Please design the middle section of a steering servo's case, which locates the drive. We need 20,000 a year. Heights are from the case underside, x from mid-length; axes lie on the centre line.

- Outline 40.5 x 20. Cover below 5.5, opening 38.7 x 18.2. Upper case above 14.2, opening 38.5 x 18. Four 1.7 screws pass at ±17.75, ±7.5.
- Motor, x 9.25: 15.5 x 12, face at 14.5, boss 4.4 x 1, two M1.6 threads 11 apart crosswise, 3.5 pinion up to 17.7.
- Second gear's pin, x 10.0: 1.97 across, from 18.8 up. Its gear rests at 20.5 and is 7.2 wide inside.
- First wheel, x 0.4: radius 7.7, from 16.55 to 17.45, over a 3.5 x 1.2 bush with its face at 16.4.
- Potentiometer, x -10.75: 10 square x 4.5, face at 14.5, boss 4 x 1, shaft 3.
- Output bearing above it: bore 6, width 2.5, from 18.0, loaded with 132 N.
- Board, 36.4 x 17.4, top at 2.25, soldered to the motor. Its free end may rise 0.2 at x -10, no more.
- Lead's grommet, 8.6 wide, inside the cover's wall at the -x end. Leave it room.

Everything refers to one level, so a single 1.2 mm deck at 14.5 carries it all. I mould it in PBT-GF30, because one shot then fixes every axis.

The bearing sits on a tower with a 5.99 mm spigot, bored 3.3 for the potentiometer's shaft. At the tower's foot, 132 N x 3.55 mm gives about 16 MPa. The shoulder is at 17.9, which leaves 0.1 mm of end play.

The second pin stands right above the motor pinion, so a 6.6 mm hood bridges the pinion and holds the pin 1.7 mm deep. Hood and tower are cut back 0.2 mm from the first wheel, which also opens the hood to the mesh.

Core pins form tower and hood from below, so a two-plate mould does. A half-ring cradle steadies the motor. Four crush ribs stop the potentiometer from turning in its 10.1 mm pocket, and a boss beside it takes a clamp screw. The deck and a 0.9 mm tongue lap into the neighbours with 0.05 mm of play.

CAD program (build123d, mm):

```python
"""Middle case."""

import math
from build123d import *

CASE_L = 40.5
CASE_W = 20
CORNER_R = 1
LOWER_SEAM, UPPER_SEAM = 5.5, 14.2
SEAM_BREAK = 0.1
DRAFT, CORE_DRAFT, SHUT_DRAFT = 0.5, 0.75, 3
MESH_1 = (0.3, 9, 50, 0.35, -0.35, 0.02)
MESH_2 = (0.3, 11, 53, 0.4, -0.4, 0.02)
MESH_4 = (0.5, 13, 31, 0.5, -0.2, 0.01)  # sets the output's axis 11.15 from the first wheel's


def wheel_of(mesh):
    return mesh[0], mesh[2], mesh[4], mesh[5]


def centres(mesh):
    return mesh[0] * ((mesh[1] + mesh[2]) / 2 + mesh[3] + mesh[4])


def tip_d(gear):
    module, teeth, shift, _ = gear
    return module * (teeth + 2 + 2 * shift)


OUTPUT_FROM_END = 9.5
OUTPUT_X = OUTPUT_FROM_END - CASE_L / 2
CENTRE_X = OUTPUT_X + centres(MESH_4)
SECOND_X = CENTRE_X + centres(MESH_2)
MOTOR_X = CENTRE_X + centres(MESH_1)
WALL = 1
COVER_WALL = 0.9
DECK_T = 1.2
LAP_PLAY, TONGUE_T, TONGUE_H, LEAD_IN = 0.05, 0.9, 1.2, 0.3
NOOK_R, ROOT_R = 0.5, 0.3  # inside corners: upright, and at floors and ceilings
DECK_Z = 14.5
DECK_TOP = DECK_Z + DECK_T
RIB_T = 0.9
SCREW_INSET = 2.5
SCREW_X, SCREW_Y = CASE_L / 2 - SCREW_INSET, CASE_W / 2 - SCREW_INSET
SCREW_FREE_D = 1.9
UPPER_CORNER, NECK_CORNER, MIDDLE_CORNER, COVER_CORNER = 1.8, 2.7, 2, 2.4  # from a screw's axis to the wall round it
NECK_Z = UPPER_SEAM - WALL
PIN_D = 2
PIN_PLAY = 0.03
PIN_END_PLAY = 0.3
GEAR_PIN_D = PIN_D - PIN_PLAY  # the second gear's pin, which the hood holds
BUSH_D, BUSH_L, BUSH_PRESS, BUSH_PROUD, BUSH_BOSS_D = 3.5, 1.2, 0.04, 0.1, 5.6
LOWER_BUSH_Z = 15.2
SECOND_PIN_Z = 18.8
HOOD_D, HOOD_ROOF_Z, HOOD_TOP_Z, HOOD_GAP = 6.6, 18, 20.5, 0.2
LOWER_BEARING = (6, 10, 2.5)
SPIGOT_PLAY = 0.01
OUTPUT_END_PLAY = 0.2  # half at each bearing; closing the case never preloads them
TOWER_D, TOWER_BORE, PILOT_PLAY = 7, 3.3, 0.02
GUSSET_R, GUSSET_H = 6.5, 2
OUTPUT_Z = 18
MOTOR_D = 15.5
MOTOR_L = 12
MOTOR_BOSS_D = 4.4
MOTOR_SCREW_PCD = 11
MOTOR_SCREW_FREE = 1.8
MOTOR_PLAY = 0.1
CRADLE_H = 5
POT_W = 10
POT_H = 4.5
POT_BUSH_D = 4
POT_BUSH_H = 1
POT_PLAY = 0.1
POT_POCKET_R = 1
POT_FRAME_H = 3
POT_RIB_PITCH, POT_RIB_R, POT_RIB_PRESS = 6, 0.4, 0.08  # crush ribs in the pocket keep its body from turning
CLAMP_X = OUTPUT_X + POT_W / 2 + 2.1
CLAMP_D = 2
CLAMP_PILOT_D, CLAMP_BOSS_D, CLAMP_GAP = 1.7, 4.2, 0.2  # the boss ends short, so that the head always bears on the potentiometer
INSULATOR_T = 0.25
BOARD_TOP = DECK_Z - MOTOR_L - INSULATOR_T
REST_X = -10
REST_L = 2.4
REST_PLAY = 0.2


def slope(height, angle=DRAFT):
    return height * math.tan(math.radians(angle))


def notched(length, width, corner, radius=NOOK_R):
    """A rectangle whose corners give way to the screws by corner."""
    with BuildSketch() as outline:
        Rectangle(length, width)
        with GridLocations(2 * (SCREW_X + corner), 2 * (SCREW_Y + corner), 2, 2):
            RectangleRounded(4 * corner, 4 * corner, corner, mode=Mode.SUBTRACT)
        fillet([v for v in outline.vertices() if min(length / 2 - abs(v.X), width / 2 - abs(v.Y)) < 1e-6], radius)
    return outline.sketch


def room(wall, corner, z0, z1):
    """The two end sections of a drafted room, which is widest at z0."""
    return [level(z) * notched(CASE_L - 2 * (wall + lean), CASE_W - 2 * (wall + lean), corner + lean) for z, lean in ((z0, 0), (z1, slope(abs(z1 - z0), CORE_DRAFT)))]


def level(z):
    return Plane.XY.offset(z)


def edges_at(part, z):
    return part.edges().filter_by(Plane.XY).filter_by_position(Axis.Z, z - 1e-3, z + 1e-3)


UP = (Align.CENTER, Align.CENTER, Align.MIN)
DOWN = (Align.CENTER, Align.CENTER, Align.MAX)


def screw_places():
    return GridLocations(2 * SCREW_X, 2 * SCREW_Y, 2, 2)


tongue_z, lap, wheel_room = LOWER_SEAM - TONGUE_H, LAP_PLAY + TONGUE_T, tip_d(wheel_of(MESH_1)) / 2 + HOOD_GAP
with BuildPart() as case:
    with BuildSketch(level(LOWER_SEAM)):
        RectangleRounded(CASE_L, CASE_W, CORNER_R)
    extrude(amount=UPPER_SEAM - LOWER_SEAM, taper=DRAFT)
    chamfer(edges_at(case, LOWER_SEAM) + edges_at(case, UPPER_SEAM), SEAM_BREAK)

    # The deck laps into the upper case, the tongue into the bottom cover
    loft(room(WALL + LAP_PLAY, UPPER_CORNER + LAP_PLAY, UPPER_SEAM, DECK_TOP), ruled=True)
    chamfer(edges_at(case, DECK_TOP), LEAD_IN)
    with BuildSketch(level(tongue_z)):
        Rectangle(2 * (SCREW_X - COVER_CORNER - NOOK_R), CASE_W - 2 * (COVER_WALL + LAP_PLAY))
        Rectangle(CASE_L - 2 * (COVER_WALL + LAP_PLAY), 2 * (SCREW_Y - COVER_CORNER - NOOK_R))
    extrude(amount=TONGUE_H)
    chamfer(edges_at(case, tongue_z), LEAD_IN)
    with Locations((0, 0, tongue_z)):
        Box(CASE_L - 2 * (COVER_WALL + lap), CASE_W - 2 * (COVER_WALL + lap), TONGUE_H, align=UP, mode=Mode.SUBTRACT)
    with Locations((-CASE_L / 2, 0, LOWER_SEAM)):
        Box(2 * (COVER_WALL + lap + LEAD_IN), 2 * (SCREW_Y - COVER_CORNER), TONGUE_H, align=DOWN, mode=Mode.SUBTRACT)

    # Room for motor and potentiometer
    loft(room(COVER_WALL + lap, MIDDLE_CORNER, LOWER_SEAM, NECK_Z), ruled=True, mode=Mode.SUBTRACT)
    with BuildPart(mode=Mode.SUBTRACT) as neck:
        loft(room(COVER_WALL + lap + slope(NECK_Z - LOWER_SEAM, CORE_DRAFT), NECK_CORNER, NECK_Z, DECK_Z), ruled=True)
        fillet(edges_at(neck, DECK_Z), ROOT_R)

    # Fingers over the board's free end
    with BuildSketch(level(BOARD_TOP + REST_PLAY)):
        with Locations((REST_X, 0)), GridLocations(0, CASE_W - 2 * (COVER_WALL + LAP_PLAY) - TONGUE_T, 1, 2):
            Rectangle(REST_L, TONGUE_T)
    extrude(amount=tongue_z + LEAD_IN - BOARD_TOP - REST_PLAY)

    # Motor cradle
    with BuildSketch(level(DECK_Z - CRADLE_H)):
        with Locations((MOTOR_X, 0)):
            Circle(MOTOR_D / 2 + MOTOR_PLAY + RIB_T)
            Circle(MOTOR_D / 2 + MOTOR_PLAY, mode=Mode.SUBTRACT)
            Rectangle(MOTOR_D + 2 * WALL, CASE_W - 2 * WALL, align=(Align.MAX, Align.CENTER), mode=Mode.INTERSECT)
    extrude(amount=CRADLE_H, taper=-DRAFT)

    # Potentiometer pocket, its crush ribs and its clamp boss
    with BuildSketch(level(DECK_Z - POT_FRAME_H)):
        with Locations((OUTPUT_X, 0)):
            Rectangle(POT_W + POT_PLAY + 2 * RIB_T, POT_W + POT_PLAY + 2 * RIB_T)
    extrude(amount=POT_FRAME_H)
    clamp_z = DECK_Z - POT_H + CLAMP_GAP
    with BuildSketch(level(clamp_z)):
        with Locations((CLAMP_X, 0)):
            Circle(CLAMP_BOSS_D / 2)
    extrude(amount=DECK_Z - clamp_z, taper=-DRAFT)
    with BuildSketch(level(DECK_Z)):
        with Locations((OUTPUT_X, 0)):
            RectangleRounded(POT_W + POT_PLAY, POT_W + POT_PLAY, POT_POCKET_R)
    extrude(amount=-POT_H, taper=-DRAFT, mode=Mode.SUBTRACT)
    with Locations((OUTPUT_X, 0, DECK_Z)), GridLocations(POT_RIB_PITCH, POT_W - POT_RIB_PRESS + 2 * POT_RIB_R, 2, 2):
        Cone(POT_RIB_R - POT_RIB_PRESS, POT_RIB_R, POT_FRAME_H - LEAD_IN, align=DOWN)
    with Locations((CLAMP_X, 0, clamp_z)):
        Cylinder(CLAMP_PILOT_D / 2, DECK_TOP - clamp_z, align=UP, mode=Mode.SUBTRACT)
        Cone(CLAMP_D / 2, CLAMP_D / 2 - LEAD_IN, LEAD_IN, align=UP, mode=Mode.SUBTRACT)

    # Tower for the lower bearing, relieved for the first wheel, with three gussets
    bore, _, width = LOWER_BEARING
    spigot, shoulder, top = (bore - SPIGOT_PLAY) / 2, OUTPUT_Z - OUTPUT_END_PLAY / 2, OUTPUT_Z + width - PIN_END_PLAY
    output_axis = Axis((OUTPUT_X, 0, 0), (0, 0, 1))
    with BuildSketch(Plane.XZ.shift_origin((OUTPUT_X, 0, 0))):
        Polygon((0, DECK_TOP), (TOWER_D / 2 + slope(shoulder - DECK_TOP), DECK_TOP), (TOWER_D / 2, shoulder), (spigot, shoulder), (spigot, top - LEAD_IN), (spigot - LEAD_IN, top), (0, top), align=None)
    revolve(axis=output_axis)
    with Locations((CENTRE_X, 0, DECK_TOP)):
        Cone(wheel_room, wheel_room + slope(shoulder - DECK_TOP), shoulder - DECK_TOP, align=UP, mode=Mode.SUBTRACT)
    for x, y in ((0, 1), (-1, 0), (0, -1)):
        with BuildSketch(Plane((OUTPUT_X, 0, 0), x_dir=(x, y, 0), z_dir=(y, -x, 0))):
            Polygon((0, DECK_TOP), (GUSSET_R, DECK_TOP), (TOWER_D / 2 - LEAD_IN, DECK_TOP + GUSSET_H), (0, DECK_TOP + GUSSET_H), align=None)
        extrude(amount=RIB_T / 2, both=True)
    with BuildSketch(Plane.XZ.shift_origin((OUTPUT_X, 0, 0))):
        seat, step = POT_BUSH_D / 2 + PILOT_PLAY, DECK_Z + POT_BUSH_H + PIN_END_PLAY
        Polygon((0, DECK_Z), (seat + LEAD_IN, DECK_Z), (seat, DECK_Z + LEAD_IN), (seat, step), (TOWER_BORE / 2 + slope(top - step), step + LEAD_IN), (TOWER_BORE / 2, top), (0, top), align=None)
    revolve(axis=output_axis, mode=Mode.SUBTRACT)

    # Hood over the motor pinion; it carries the second pin
    with BuildSketch(level(DECK_TOP)):
        with Locations((SECOND_X, 0)):
            Circle(HOOD_D / 2)
        with Locations((CENTRE_X, 0)):
            Circle(wheel_room, mode=Mode.SUBTRACT)
    extrude(amount=HOOD_TOP_Z - DECK_TOP, taper=DRAFT)
    with BuildSketch(Plane.XZ.shift_origin((MOTOR_X, 0, 0))):
        seat = MOTOR_BOSS_D / 2 + PILOT_PLAY
        Polygon((0, DECK_Z), (seat + LEAD_IN, DECK_Z), (seat, DECK_Z + LEAD_IN), (seat, DECK_TOP), (seat - slope(HOOD_ROOF_Z - DECK_TOP, SHUT_DRAFT), HOOD_ROOF_Z), (0, HOOD_ROOF_Z), align=None)
    revolve(axis=Axis((MOTOR_X, 0, 0), (0, 0, 1)), mode=Mode.SUBTRACT)
    with Locations((SECOND_X, 0, HOOD_TOP_Z)):
        Cylinder(GEAR_PIN_D / 2, HOOD_TOP_Z - SECOND_PIN_Z, align=DOWN, mode=Mode.SUBTRACT)
        Cone(GEAR_PIN_D / 2, GEAR_PIN_D / 2 + LEAD_IN / 2, LEAD_IN, align=DOWN, mode=Mode.SUBTRACT)

    # Seat for the lower bush
    boss_top = LOWER_BUSH_Z + BUSH_L - BUSH_PROUD
    with Locations((CENTRE_X, 0, DECK_TOP)):
        Cylinder(BUSH_BOSS_D / 2, boss_top - DECK_TOP, align=UP)
    with Locations((CENTRE_X, 0, boss_top)):
        Cylinder((BUSH_D - BUSH_PRESS) / 2, boss_top - LOWER_BUSH_Z, align=DOWN, mode=Mode.SUBTRACT)
        Cone(BUSH_D / 2 - LEAD_IN / 2, BUSH_D / 2 + LEAD_IN / 2, LEAD_IN, align=DOWN, mode=Mode.SUBTRACT)

    # Screw holes
    with Locations((MOTOR_X, 0, DECK_TOP)), GridLocations(0, MOTOR_SCREW_PCD, 1, 2):
        Cylinder(MOTOR_SCREW_FREE / 2, DECK_T, align=DOWN, mode=Mode.SUBTRACT)
    with Locations((0, 0, LOWER_SEAM)), screw_places():
        Cone(SCREW_FREE_D / 2 + slope(UPPER_SEAM - LOWER_SEAM), SCREW_FREE_D / 2, UPPER_SEAM - LOWER_SEAM, align=UP, mode=Mode.SUBTRACT)

result = case.part
```
